Origin on the hip axis; y runs fore and aft, mm.

- The plate joins a hip servo's horn to the two side plates of a robot's leg.
- The plastic cross horn lies underneath, its 7 mm hub passing up through the plate. Its arms have screw holes at 4.5, 6.5 and so on to 16.5 from the axis fore and aft, and at 4.5 and 6.5 across.
- The servo's gear head, reaching 8.7 from the axis, turns 1.3 above the plate.
- The side plates are 3 thick and 20 wide, with inner faces at y ±19.5. Each has a 4 wide tab at both ends of its top edge, and takes an M3 screw in the middle.
- Loads: 0.1 N m of roll about y on one leg; 0.18 N m of yaw at stall.
- Pupils replace it with a screwdriver. 4,000 a year, no moulds.

Roll is what loosens this joint. Screws in the fore-and-aft arms lie on the roll axis and hardly resist it. So besides two at 12.5 mm fore and aft, I put two more, one 6.5 mm to each side, where 0.1 N m asks about 8 N of each.

Those two pass under the gear head, with only 1.3 mm of room. They are countersunk, 2.4 mm across, so their heads lie below the surface. The outer pair is clear of the gear head and needs plain 1.3 mm holes.

The plate is 3 mm acrylic, 20 x 50 mm, laser-cut, then drilled and countersunk for the small screws. The side plates' tabs sit in open notches at the edges, 0.3 mm wider than the sheet, with 2.35 mm of material beyond them. A 3.2 mm hole between each pair of notches takes the M3 screw. The hub hole is 7.2 mm.

The part in build123d (millimetres):

```python
"""Leg top plate."""

from build123d import *

T = 3
PLAY = 0.2  # of a bought part in its opening
TAB_PLAY = 0.3  # takes sheet up to 3.3; the T-slot screws clamp it out
M3_HOLE = 3.2
M12_HOLE = 1.3
COUNTERSINK = 2.4
HUB_D = 7
HORN_HOLES = [4.5 + 2 * k for k in range(7)]
INNER_SCREW, OUTER_SCREW = HORN_HOLES[1], HORN_HOLES[4]
LEG_W = 20
LEG_TAB = 4
FORK = 19.5  # from the hip axis to the inside of each leg plate
TOP_PLATE_L = 50

with BuildPart() as plate:
    with BuildSketch():
        Rectangle(LEG_W, TOP_PLATE_L)
        with GridLocations(LEG_W, 2 * FORK + T, 2, 2):
            Rectangle(2 * LEG_TAB + TAB_PLAY, T + TAB_PLAY, mode=Mode.SUBTRACT)
    extrude(amount=T)
    with BuildSketch():
        Circle((HUB_D + PLAY) / 2)
        with GridLocations(0, 2 * FORK + T, 1, 2):
            Circle(M3_HOLE / 2)
        with GridLocations(0, 2 * OUTER_SCREW, 1, 2):
            Circle(M12_HOLE / 2)
    extrude(amount=T, mode=Mode.SUBTRACT)
    with Locations((0, 0, T)), GridLocations(2 * INNER_SCREW, 0, 2, 1):  # these screws take the roll of standing on one leg
        CounterSinkHole(M12_HOLE / 2, COUNTERSINK / 2, counter_sink_angle=90)

result = plate.part
```
